A grease-filled cylinder tensions a crawler track by pushing a yoke forward. Design its piston. Lengths run from the yoke's back face.

- Yoke: 60 mm thick, with a socket 30.00 mm in diameter and 25 mm deep, centred 10 mm above the middle of that thickness and chamfered 0.5 mm at its mouth; the piston is pressed in, and thrust goes through the face round it.
- Cylinder: 50 mm bore, 187 mm deep. Its mouth, with a wiper and lead-in over the first 8 mm, stands between 3 and 103 mm from the yoke.
- The grease inlet is 16 mm wide, centred 14 mm from the bore's bottom, and must work at any setting.
- Bought rings: two wear rings 50 × 47 × 10, a U-cup 50 × 40 × 6 and its 1.5 mm back-up ring.
- Thrust: 70 kN at most, about 360 bar.
- The exposed part meets mud and water.
- Needed: 200 a year.

With the yoke 3 mm from the cylinder, the bore's bottom is 190 mm away, so the piston is 190 mm long and bottoms there. A full-diameter end would then cover the grease inlet, which spans 6 to 22 mm from the bottom. The last 22 mm are therefore reduced to 30 mm, and grease can always get in.

At full extension the mouth stands at 103 mm and its lead-in ends at 111. The first wear ring starts at 116 and the second at 138, so both stay in the bore. The seal's groove follows at 152, with the back-up ring on the side away from the grease.

I turn it from C45 and hard chrome it against rust and wear. The body is 49.92 mm and runs on the rings. The spigot is 30.05 mm for the press fit and stops 3 mm short of the socket's floor, so the shoulder takes the thrust. It stands 5 mm over the top of the 60 mm thick yoke, and on the 1,100 mm² that bear, 70 kN is 64 MPa.

CAD program (OpenSCAD, mm):

```openscad
// Piston.

$fn = 96;

PRESS = 0.05;
RUN = 0.08;
SOCKET_D = 30;
SOCKET_DEPTH = 25;
RAM_D = 50;
PISTON_L = 190;
WEAR_RINGS = [116, 138];
WEAR_RING_W = 10;
PISTON_SEAL = 152;  // the grease reaches 360 bar at full thrust
PISTON_SEAL_D = 40;
PISTON_SEAL_W = 6;
BACK_UP_W = 1.5;

PISTON_R = (RAM_D - RUN) / 2;
PISTON_SPIGOT = [
    [(SOCKET_D + PRESS) / 2 - 1, 3 - SOCKET_DEPTH],
    [(SOCKET_D + PRESS) / 2, 5 - SOCKET_DEPTH],
    [(SOCKET_D + PRESS) / 2, 0],
    [PISTON_R, 0]
];
PISTON_NOSE = [
    [PISTON_R, PISTON_L - 24],
    [PISTON_R - 1, PISTON_L - 22],
    [15, PISTON_L - 22],
    [15, PISTON_L - 1],
    [14, PISTON_L]
];
PISTON_GROOVES = concat(
    [for (z = WEAR_RINGS) [z, WEAR_RING_W + 0.2, RAM_D / 2 - 1.5]],
    [[PISTON_SEAL, BACK_UP_W + PISTON_SEAL_W + 0.5, PISTON_SEAL_D / 2]]
);  // start, width, root radius

module piston() {
    rotate_extrude()
        difference() {
            polygon(concat(
                [[0, PISTON_SPIGOT[0][1]]],
                PISTON_SPIGOT,
                PISTON_NOSE,
                [[0, PISTON_L]]
            ));
            for (groove = PISTON_GROOVES)
                translate([groove[2], groove[0]])
                    square([RAM_D - groove[2], groove[1]]);
        }
}

piston();
```
